The upper plate of a suction fan's housing closes the air passage and carries the motor's cover. Datum: the fan's axis, x toward the outlet, y rearward.

- Close walls that reach x −212, y −237 and y 187, and an outlet channel between y −322 and 102 that ends at x 493.
- Let the impeller, 300 across, lift out with its cover.
- Carry that cover, 370 across, with motor and impeller: 8 kg, three times that over bumps. Its four M6 screws lie on a 172 radius at 45, 180, 240 and 320°.
- Give a driver access from above to four M8 screws at x ±225, y ±175, one level down.
- Damp, filtered air.
- 150 pieces a year.

Everything here lies in one plane, so the part is a laser-cut sheet of 3 mm 5052, welded to the walls below.

The central hole is 308, which gives the impeller 4 mm all round as it lifts out. The cover laps the plate by 31 mm and so closes the hole. Its M6 screws go into rivet nuts in 9 mm holes, because 3 mm of aluminium holds only three threads.

The outline follows the walls and stands at least 7 mm outside them, a ledge for the weld. On three corners it goes out to x ±245 to take in the driver's ways. These are four 22 mm holes over the M8 screws. The one at x 225, y −175 opens into the air passage and needs a plug in use.

The model, in FreeCAD:

```python
"""Scroll top."""

import math
import FreeCAD as App
import Part
from FreeCAD import Vector

SKIN, EDGE = 3, 12  # wall and edge radius of the machine's side door, through whose vents the outlet blows
HALF_W = 542
SHOULDER_Z = 1128
SHOULDER_LEAN = 16
RIVET_NUTS = {5: (7, 5.6, 9.8, 5.5), 6: (9, 7.2, 11.2, 6.5)}  # hole, neck bore, length once set, thread length
M6_HOLE = RIVET_NUTS[6][0]
HOPPER_TOP = 1110
LID_T = 4
LID_Z, WALL_T = HOPPER_TOP + LID_T, 3
FAN_POSTS = (450, 350)
PLENUM_H = 60
FAN_BASE_Z = LID_Z + PLENUM_H
OUTLET_Y, OUTLET_X, OUTLET_SEAL = (-320, 100), 520, (8, 5.5)  # the outlet spans the left door's vents; its seal, free and squeezed
SCROLL, SCROLL_H = [(OUTLET_X, OUTLET_Y[0]), (420, OUTLET_Y[0], 100), (200, -235, 100), (-210, -235, 205), (-210, 185, 190), (168, 185, 160), (168, -40)], 77
TONGUE = [(171, -39), (440, OUTLET_Y[1]), (OUTLET_X, OUTLET_Y[1])]
IMPELLER_R = 150
FAN_COVER_SCREWS = [(172 * math.cos(math.radians(a)), 172 * math.sin(math.radians(a))) for a in (45, 180, 240, 320)]
FAR = 2000


def cosd(angle):
    return math.cos(math.radians(angle))


def tand(angle):
    return math.tan(math.radians(angle))


def corners(width, height):
    return [(i * width / 2, j * height / 2) for i in (1, -1) for j in (1, -1)]


def prism(points, t):
    """A polygon of thickness t; a third number rounds that corner."""
    vertices = [Vector(p[0], p[1], 0) for p in points]
    solid = Part.Face(Part.makePolygon(vertices + vertices[:1])).extrude(Vector(0, 0, t))
    for u, v, radius in (p for p in points if len(p) > 2):
        middle = Vector(u, v, t / 2)
        solid = solid.makeFillet(radius, [e for e in solid.Edges if e.CenterOfMass.distanceToPoint(middle) < 0.001])
    return solid


def cylinders(d, spots=((0, 0),)):
    return [Part.makeCylinder(d / 2, 2 * FAR, Vector(x, y, -FAR)) for x, y in spots]


def shoulder_x(z):
    return HALF_W - EDGE + EDGE / cosd(SHOULDER_LEAN) - (z - SHOULDER_Z) * tand(SHOULDER_LEAN)


def outlet_x(z):
    """Where the outlet channel ends at height z: at the back of the flange welded to it, which leans with the door."""
    return shoulder_x(z) - (SKIN + OUTLET_SEAL[1] + WALL_T) / cosd(SHOULDER_LEAN)


def scroll_plate(eye, t, top, half=245, back=200):
    side, front, rear, mouth = SCROLL[2][1] - 12, OUTLET_Y[0] - 10, OUTLET_Y[1] + 10, outlet_x(FAN_BASE_Z + top)
    plate = prism([(mouth, front), (SCROLL[1][0], front), (SCROLL[2][0], side), (-half, side, 20), (-half, back, 20), (half, back, 20), (TONGUE[1][0], rear), (mouth, rear)], t)
    return plate.cut(cylinders(2 * eye))


top = scroll_plate(IMPELLER_R + 4, WALL_T, LID_T + SCROLL_H + WALL_T)
top = top.cut(cylinders(22, corners(*FAN_POSTS)))  # ways for the driver
top = top.cut(cylinders(M6_HOLE, FAN_COVER_SCREWS))

result = top
Part.show(result)
```
